The rim is the turning shell of a hub-motor drive wheel on an indoor robot. It joins magnets, tyre and two bearing covers. Measure along the axis from the middle of the magnet ring, positive outward.

- Magnet ring with its own back iron: 113.9 mm outside, from -20 to +20, bonded in.
- Tyre: 44 mm wide, 130.1 mm bore, from -8 to +36, bonded on.
- End covers seat at -22 and +36. Each has a spigot 113.96 mm across and 2 mm long and a flange 134 mm across, and carries a wheel bearing. Both must come off for service; how they are held is open, and their holes will follow.
- A standing brake, 100 mm across, lies inside from 18 to 33. Its 8 N m reaches the rim through the outer cover.
- Motor torque 15 N m at peak; wheel load 315 N.
- 400 rims a year.

The air gap depends on magnets and both bearings sharing one axis. A single 114 mm bore therefore runs the full 58 mm, and both cover spigots locate in it with 0.04 mm of play. It is turned from thick 6061 tube, bored in one chucking and faced in a second. Aluminium keeps the turning mass low, and the magnets bring their own back iron.

With 130 mm outside, the wall is 8 mm. Each end gets six M4 threads, 10 mm deep, on a 122 mm circle in the middle of that wall, which leaves 2 mm of metal on each side of a thread. The brake's 8 N m at 61 mm radius is 131 N, shared by six screws. Small chamfers lead the spigots and the tyre on.

CAD program (build123d, mm):

```python
"""Wheel rim."""

import math
from build123d import *

PITCH = {3: 0.5, 4: 0.7, 5: 0.8, 6: 1, 8: 1.25, 12: 1.75}
LEAD_IN = 0.5
TYRE_WIDE = 44
RIM_D, RIM_BORE, BRAKE_ROOM = 130, 114, 14  # the rim runs on outward round the brake, and the tyre sits on that end
HUB_IN, HUB_OUT = -TYRE_WIDE / 2, TYRE_WIDE / 2 + BRAKE_ROOM
HUB_SCREW_CIRCLE, HUB_SCREWS, HUB_THREAD = 122, 6, 10


def ring(d, count, start=0):
    """Even places on a circle."""
    return [(d / 2 * math.cos(t), d / 2 * math.sin(t)) for t in (math.radians(start + 360 * k / count) for k in range(count))]


def chamfered(points):
    """A profile in which a third number on a corner is its chamfer."""
    out = []
    for k, (r, z, *size) in enumerate(points):
        for near in (points[k - 1], points[(k + 1) % len(points)]) if size else ():
            share = size[0] / math.dist((r, z), near[:2])
            out.append((r + (near[0] - r) * share, z + (near[1] - z) * share))
        out += [] if size else [(r, z)]
    return out


BELOW = (Align.CENTER, Align.CENTER, Align.MAX)


def facing(origin, way):
    """A place whose z points that way."""
    return Plane(origin, z_dir=way).location


def outline(points, plane=Plane.XY):
    with BuildSketch(plane) as sketch:
        Polygon(*points, align=None)
    return sketch.sketch


def turned(points):
    return outline(points, Plane.XZ)


def tube_section(bore, d, low, high, edge=LEAD_IN):
    return turned(chamfered([(bore / 2, low, edge), (d / 2, low, edge), (d / 2, high, edge), (bore / 2, high, edge)]))


def drilled(places, d, deep, mode=Mode.SUBTRACT):
    """Holes of a set depth below each place."""
    with Locations(*places):
        Cylinder(d / 2, deep, align=BELOW, mode=mode)


def tapped(places, d, deep):
    """Blind threads: the tap drill runs three pitches on."""
    drilled(places, d, deep)
    drilled(places, d - PITCH[d], deep + 3 * PITCH[d])


def level(places, z):
    return [(x, y, z) for x, y in places]


def beneath(places, z):
    return [facing((x, y, z), (0, 0, -1)) for x, y in places]


holes = ring(HUB_SCREW_CIRCLE, HUB_SCREWS)
with BuildPart() as rim:
    revolve(tube_section(RIM_BORE, RIM_D, HUB_IN, HUB_OUT), Axis.Z)
    tapped(level(holes, HUB_OUT), 4, HUB_THREAD)
    tapped(beneath(holes, HUB_IN), 4, HUB_THREAD)

result = rim.part
```
